Design the block that ends a robot shoulder's travel in both directions. It sits on the lower arm's flat face, square to the shoulder axis, and meets a fixed lug that spans radii 97 to 117 mm. The lug starts 4 mm above the arm's face and ends at 40. At each end of travel its flank is 37.7° from the block's middle. Of this, 2° is overrun, and a 10 mm rubber pad goes between.

On a 107 mm radius the arm offers two M8 threads, 20° to each side of the middle, and two hardened 10 mm dowels, 16 proud, at the middle and 10° to its left, seen from the lug's side with the shoulder axis below. A 10 mm gauge pin must enter 10° to the other side. The reducer inside has a radius of 94.5. Design for the drive's peak, 1,960 N m. We need 300 a year.

At 107 mm radius, 1,960 N m is a push of 18.3 kN on the block's end. The two dowels carry it, 9.2 kN each. At the end further from the pair it also passes 19.7 mm beside their middle, and they stand only 18.7 mm apart, so keeping the block from turning adds 18.3 × 19.7 / 18.7 = 19.3 kN to each. The two loads meet at an angle and come to 25.7 kN on the worse dowel: 25,700 / 78.5 = 327 MPa in shear, which a hardened pin bears. The screws only hold the block down.

- The block is a ring segment from 97 to 117 mm radius, matching the lug and clearing the reducer by 2.5 mm.
- It spans 30° to each side. Pad and overrun take the other 7.7°.
- It is 28 mm high, so it overlaps the lug by 24 mm and stays 12 mm clear of the face beyond.
- The dowel holes are reamed to 10.03 mm, so the block slides onto both pins. They are 16.5 mm deep, just over the pins' height.
- The M8 heads are sunk 9 mm, and the gauge hole goes right through.

C45 flat bar is milled to the outline, then tumbled and blackened.

The part in CadQuery (millimetres):

```python
"""Shoulder stop block."""

from math import cos, radians, sin, tan
import cadquery as cq

LEAD_IN = 0.5
DRILL_POINT = 140
CLEARANCE = {3: 3.4, 4: 4.5, 5: 5.5, 6: 6.6, 8: 9, 10: 11, 12: 13.5, 16: 18}
COUNTERBORE = {3: 6.5, 4: 8, 5: 10, 6: 11, 8: 15, 12: 20}
PIN_PLAY = 0.03  # where two dowels share a load, the holes that slide onto them are reamed so much over
STOP_HALF, STOP_THICK, STOP_EDGE = 30, 28, 1
STOP_M, STOP_SPREAD, STOP_SINK = 8, 20, 9
# they take the blow, and the screws only hold the block down
STOP_DOWEL_D, STOP_DOWEL_LONG, STOP_DOWEL_SUNK = 10, 30, 14
STOP_DOWEL_ANGLES = (90, 100)
ZERO_EYE_HOLE, ZERO_EYE_ANGLE = 10, 80  # the gauge pin's hole in the block
SHOULDER_STOP = (97, 117)


def polar(radius, angle):
    return radius * cos(radians(angle)), radius * sin(radians(angle))


def sector(inner, outer, start, end):
    """A piece of a ring between two angles."""
    middle = (start + end) / 2
    return (
        cq.Workplane("XY")
        .moveTo(*polar(inner, start))
        .lineTo(*polar(outer, start))
        .threePointArc(polar(outer, middle), polar(outer, end))
        .lineTo(*polar(inner, end))
        .threePointArc(polar(inner, middle), polar(inner, start))
        .close()
    )


def reamed(d, depth):
    """The cutter for a blind reamed hole, from its mouth at the origin up."""
    r = d / 2
    core = (round(d, 1) - (0.2 if d < 13 else 0.25)) / 2
    drill = depth + 1.5
    tip = drill + core / tan(radians(DRILL_POINT / 2))
    return (
        cq.Workplane("XZ")
        .polyline([(0, 0), (r, 0), (r, depth), (core, depth), (core, drill), (0, tip)])
        .close()
        .revolve(360, (0, 0), (0, 1))
    )


inner, outer = SHOULDER_STOP
middle = (inner + outer) / 2

stop_screws = [polar(middle, 90 + a) for a in (-STOP_SPREAD, STOP_SPREAD)]
stop_dowels = [polar(middle, a) for a in STOP_DOWEL_ANGLES]
zero_spot = polar(middle, ZERO_EYE_ANGLE)

stop = (
    sector(inner, outer, 90 - STOP_HALF, 90 + STOP_HALF)
    .extrude(STOP_THICK)
    .edges("|Z")
    .fillet(STOP_EDGE)
    .faces(">Z")
    .workplane(origin=(0, 0, 0))
    .pushPoints(stop_screws)
    .cboreHole(CLEARANCE[STOP_M], COUNTERBORE[STOP_M], STOP_SINK)
    .faces(">Z")
    .workplane(origin=(0, 0, 0))
    .pushPoints([zero_spot])
    .hole(ZERO_EYE_HOLE)
)

dowel_hole = reamed(STOP_DOWEL_D + PIN_PLAY, STOP_DOWEL_LONG - STOP_DOWEL_SUNK + LEAD_IN)
for x, y in stop_dowels:
    stop = stop.cut(dowel_hole.translate((x, y, 0)))

result = stop
```
